It carries the armature of a small motor and drives a flexible cable from each end. Positions run from the housing's lead end, positive toward the far end.

- Bushes: bore 6 mm, 7 mm long, centred at -5 and 65 mm.
- Thrust washers, 2 mm a side plus 0.5 mm of shim at the far end, stand between shaft and bushes; end play 0.2 mm.
- Core: bore 8 mm, at 20.7 to 50.7 mm, fitted from the far end.
- Plastic insulators: bore 7.96 mm, 8.2 mm long, one against each end of the core.
- Commutator: bore 8 mm, at 1 to 12.5 mm, fitted from the lead end.
- Cables: a 3 mm square core enters each end by 11 mm, blind.
- The ends may reach -10.5 and 70.5 mm.
- Torque: 0.53 Nm at a cold stall, possibly all at one end.

Yearly quantity: 200,000.

The cable cores have to end inside the bearings, so the sockets set the journals. A square of 3.2 mm takes the core with 0.2 mm of play and measures 4.53 mm over its corners. In a journal of 5.97 mm that leaves 0.72 mm of wall. As a tube it sees about 19 MPa at 0.53 Nm, easy for C45. The journal has 0.03 mm of play in its bush.

Each socket is 13 mm deep. Its pilot hole, 3.4 mm across, runs on to 19 mm as room for the broach's chips. A funnel 5.2 mm wide leads the core in blind.

The body is 7.95 mm, under all the bores; three raised knurls hold the parts. The core's is 8.1 mm over the crests, the others 8.05 mm, since the core must pass the rear one. The shoulders stand 58.3 mm apart, which leaves the washers, the shim and 0.2 mm of play.

It is headed, knurled, drilled, broached and ground on the journals.

The model, in FreeCAD:

```python
"""Shaft. Z = 0 is the housing's lead end, but Z runs against the brief's positions: the far end lies at negative Z."""

from math import radians, tan
import FreeCAD as App
import Part
from FreeCAD import Vector

LAMINATIONS = 60
LAMINATION_T = 0.5
CORE_Z = -50.7
CORE_L = LAMINATIONS * LAMINATION_T
INSULATOR_L = 8.2
COMMUTATOR_L = 11.5
COMMUTATOR_Z = CORE_Z + CORE_L + INSULATOR_L
SHAFT_D, JOURNAL_D, SHAFT_ENDS, SHOULDERS = 7.95, 5.97, (-70, 10), (-58.9, -0.6)
STACK_KNURL, LIGHT_KNURL = 8.1, 8.05  # over the crests
KNURLS = [(LIGHT_KNURL, SHOULDERS[0] + 1, CORE_Z - 1), (STACK_KNURL, CORE_Z, CORE_Z + CORE_L),
          (LIGHT_KNURL, CORE_Z + CORE_L + 1, COMMUTATOR_Z + COMMUTATOR_L - 2)]  # (diameter, from, to)
SOCKET_AF, SOCKET_L, PILOT_D, PILOT_L = 3.2, 13, 3.4, 19  # square socket for the 3 mm core of a flexible seat drive cable
FUNNEL_D, FUNNEL_L, FUNNEL_ANGLE = 5.2, 2, 30  # leads the core in


def shaft_profile(journal=JOURNAL_D, knurls=KNURLS):
    """(r, z) from the funnel in one end to that in the other. Three knurls are raised from the plain body: for the rear insulator, for the stack,
    and for the front insulator and the commutator."""
    r, throat = SHAFT_D / 2, FUNNEL_D / 2 - FUNNEL_L * tan(radians(FUNNEL_ANGLE))
    back, front = [[(0, end - s * FUNNEL_L), (throat, end - s * FUNNEL_L), (FUNNEL_D / 2, end), (JOURNAL_D / 2 - 0.1, end), (journal / 2, end - s * 0.4),
                    (journal / 2, shoulder), (r - 0.2, shoulder), (r, shoulder - s * 0.3)] for s, end, shoulder in zip((-1, 1), SHAFT_ENDS, SHOULDERS)]
    crests = [point for d, low, high in knurls for point in ((r, low - 0.3), (d / 2, low), (d / 2, high), (r, high + 0.3))]
    return back + crests + front[::-1]


def turned(profile):
    """Solid of revolution about Z from a closed (r, z) profile."""
    points = [Vector(r, 0, z) for r, z in profile]
    face = Part.Face(Part.makePolygon(points + points[:1]))
    return face.revolve(Vector(0, 0, 0), Vector(0, 0, 1), 360)


shaft = turned(shaft_profile())

for s, end in zip((-1, 1), SHAFT_ENDS):
    socket = Part.makeBox(SOCKET_AF, SOCKET_AF, SOCKET_L,
                          Vector(-SOCKET_AF / 2, -SOCKET_AF / 2, min(end, end - s * SOCKET_L)))
    # drilled on past the square, as room for three times its chips
    r = PILOT_D / 2
    pilot = turned([(0, end), (0, end - s * (PILOT_L + 0.6 * r)), (r, end - s * PILOT_L), (r, end)])
    shaft = shaft.cut(socket).cut(pilot)

result = shaft
Part.show(result)
```
